Four cased boards in a drone's nose need one common carrier. They are a flight controller (60 × 44 mm, 95 g), a radio (54 × 44 mm, 75 g), a power module (50 × 36 mm, 90 g) and a bus hub (32 × 100 mm, 55 g). All have flat undersides and stick on with foam tape. Plugs need to be reached from the sides.

Measured from the middle of the frame below, x to the tail, four M4 posts stand at (-40, ±80) and (22, ±76), all of one height. Stay between x = -86 and 35 and within y ±97, since leads pass outside that.

The bay is closed and dry. Thrust bursts reach 4.1 g when the tank is empty. The propeller blades pass at 83 Hz in hover with a full tank, and at 123 Hz at full thrust. Volume is 500 a year.

The boards fit in two rows: controller, radio and power module side by side in front, and the hub across behind them. That takes a plate from x = -80 to 31 and 180 mm wide, inside the room given. The front corners are cut off by 20 mm, where nothing stands.

It is flat, so laser-cut 5052 sheet does it without a tool. I use 4 mm, tumbled and anodised, with four 4.5 mm holes for the posts. I ask the designer of the frame's fittings for M4 × 10 button screws in place of M4 × 8, so that 6 mm of thread still holds in each post. The boards weigh 315 g together, which is only 12.7 N at 4.1 g.

Vibration sets the thickness, and is the open point. Treated as a beam over the 156 mm between posts, a loaded 2 mm plate would have its first bending near 90 Hz, only 8% above the 83 Hz at which the blades pass in hover. Each burst to full thrust, at 123 Hz, would sweep right through that. The taped cases may stiffen it and the foam damps it, but 2 mm is too thin to rely on that. The 4 mm sheet lifts the same sum to near 230 Hz and adds 105 g. A shake test must still decide before release. If it fails, a folded edge is the cure.

The model, in OpenSCAD:

```openscad
// Avionics deck.

$fn = 96;
eps = 0.01;

clear_m4 = 4.5;
deck_posts = [[-40, 80], [22, 76]];

// so thick that its first bending stays well above the 123 Hz of the blades
front = -80;
back = 31;
half = 90;
thick = 4;

function both(x, y) = [[x, y], [x, -y]];

// A flat piece with round corners and [x, y, diameter] holes.
module plate(outline, radius, thickness, holes) {
    difference() {
        linear_extrude(thickness)
            offset(r = radius)
                offset(delta = -radius)
                    polygon(outline);
        for (h = holes)
            translate([h[0], h[1], -eps])
                cylinder(d = h[2], h = thickness + 2 * eps);
    }
}

holes = [for (post = deck_posts) for (p = both(post[0], post[1])) [p[0], p[1], clear_m4]];

plate(
    [
        [back, half],
        [front + 20, half],
        [front, half - 20],
        [front, 20 - half],
        [front + 20, -half],
        [back, -half]
    ],
    6, thick, holes
);
```
